One design must close both ends of an RF matching box. At one end it carries a fan that blows in; at the other it is an air outlet. That makes 800 a year for 400 boxes.

Take the outer face as x=0 with x inward, the base's outer face as y=0 and mid-length as z=0. The panels' inner faces are at z=±168 and the lid's at y=124.

- Base: its flange stands 18 mm high against the wall's inside at x=2, with M3 threads at y=11, z=0, ±72 and ±144.
- Panels: M3 screws enter at x=11, y=26 and 106. Their lips under the lid start at x=20.
- Lid: M3 screws enter at x=11, z=0, ±72 and ±144. They must keep the wall captive.
- Fan: 80 x 80 x 15 mm, centred at y=64, z=0, with M4 screws 71.5 mm square and a 32 mm hub.

Vent holes may be 4 mm at most, against RF leakage. Room air is 5 to 40 C.

To serve both ends, the wall is symmetrical about z=0: turned end for end, every hole meets its neighbour again. It is cut and folded from 2 mm 5052-H32 aluminium and given a conductive coat, because its seams are part of the RF screen.

Three flanges fold inward and carry M3 press nuts. The two at the panels are 97 mm long and begin at y=19, 1 mm above the base's flange. The one under the lid is 18 mm deep, which leaves 2 mm to the panels' lips. Its five nuts take the lid screws, so the wall stays put until the lid is off.

The grille has 4 mm holes at 6 mm pitch in staggered rows 5.2 mm apart: 12.6/(6 × 5.2) = 40% open. No hole is centred within 15 mm of the middle, where the fan's hub would block it.

The fan's screws are countersunk. At the outlet end their four 4.8 mm holes stay empty, a place to check in the leakage test.

The model, in CadQuery:

```python
"""End wall."""

import math
import cadquery as cq

X, Y, Z = cq.Vector(1, 0, 0), cq.Vector(0, 1, 0), cq.Vector(0, 0, 1)


def corners(centre, wide, high):
    return [(centre[0] + i * wide / 2, centre[1] + j * high / 2) for i in (-1, 1) for j in (-1, 1)]


CLINCH_HOLE = {3: 4.2, 4: 5.4, 5: 6.4}
SUNK_HOLE, SUNK_HEAD = {3: 3.6, 4: 4.8}, {3: 6.3, 4: 7.5}  # M3 to ISO 7046, M4 with the small JIS head
DEPTH, HEIGHT = 124, 340
SHEET, LIP = 2, 18
SEAM = 11
SEAM_Y = (26, 106)
SEAM_Z = [72 * i for i in range(-2, 3)]  # about the middle
FAN = 80
FAN_HOLES = 71.5
FAN_Y = 64
MESH_HOLE, MESH = 4, [(3 * i, 5.2 * j) for j in range(-7, 8) for i in range(-12 + j % 2, 13, 2)]  # 40% open
GRILLE = [p for p in MESH if 15 < math.hypot(*p) < FAN / 2 - 3]


def fold(edge, out, up, length, height, t):
    """A bend at an inside radius of one thickness, and its leg; edge is the middle of the sharp outside corner."""
    s = math.sqrt(0.5)
    return (
        cq.Workplane(cq.Plane(edge, out, out.cross(up)))
        .moveTo(-2 * t, 0)
        .threePointArc((-2 * t + 2 * t * s, 2 * t - 2 * t * s), (0, 2 * t))
        .lineTo(0, height)
        .lineTo(-t, height)
        .lineTo(-t, 2 * t)
        .threePointArc((-2 * t + t * s, 2 * t - t * s), (-2 * t, t))
        .close()
        .extrude(length / 2, both=True)
    )


def flange(wall, edge, out, length, height=LIP):
    """Folds the sheet's edge that faces out toward X, between two reliefs."""
    sheet = cq.Workplane(cq.Plane(edge, out, X))
    setback = sheet.center(-SHEET, 0).rect(2 * SHEET, length + 2 * SHEET).extrude(SHEET)
    reliefs = (
        cq.Workplane(cq.Plane(edge, out, X))
        .pushPoints([(-2 * SHEET, s * (length + SHEET) / 2) for s in (-1, 1)])
        .circle(SHEET / 2)
        .extrude(SHEET)
    )
    return wall.cut(setback).cut(reliefs).union(fold(edge, out, X, length, height, SHEET))


SETBACK = 2 * SHEET + 1
SIDE_Y = (LIP + 1, DEPTH - 8)  # a flange that lies between the base's and the lid's
SIDE_MID, SIDE_LONG = sum(SIDE_Y) / 2, SIDE_Y[1] - SIDE_Y[0]
WALL_BASE = [(SEAM, z) for z in SEAM_Z]
FAN_SCREWS = corners((0, FAN_Y), FAN_HOLES, FAN_HOLES)


def make_end_wall():  # its grille is the inlet at one end and an outlet at the other
    wall = cq.Workplane("XY").box(SHEET, DEPTH, HEIGHT - 2 * SHEET, centered=(False, False, True))
    for out in (Z * -1, Z):
        edge = (0, SIDE_MID, out.z * (HEIGHT / 2 - SHEET))
        wall = flange(wall, edge, out, SIDE_LONG, LIP - 1.5)
    wall = flange(wall, (0, DEPTH, 0), Y, HEIGHT - 2 * (SHEET + SETBACK))

    side_holes = (
        cq.Workplane("XY")
        .pushPoints([(SEAM, y) for y in SEAM_Y])
        .circle(CLINCH_HOLE[3] / 2)
        .extrude(HEIGHT / 2, both=True)
    )
    base_holes = (
        cq.Workplane("XZ", origin=(0, DEPTH, 0))
        .pushPoints(WALL_BASE)
        .circle(CLINCH_HOLE[3] / 2)
        .extrude(SHEET)
    )
    wall = wall.cut(side_holes).cut(base_holes)

    outside = cq.Workplane("ZY")
    wall = (
        wall.copyWorkplane(outside)
        .pushPoints([(z, y) for y, z in WALL_BASE])
        .cskHole(SUNK_HOLE[3], SUNK_HEAD[3], 90)
    )
    wall = wall.copyWorkplane(outside).pushPoints(FAN_SCREWS).cskHole(SUNK_HOLE[4], SUNK_HEAD[4], 90)

    perforation = (
        cq.Workplane("YZ", origin=(0, FAN_Y, 0))
        .pushPoints(GRILLE)
        .circle(MESH_HOLE / 2)
        .extrude(SHEET)
    )
    return wall.cut(perforation)


result = make_end_wall()
```
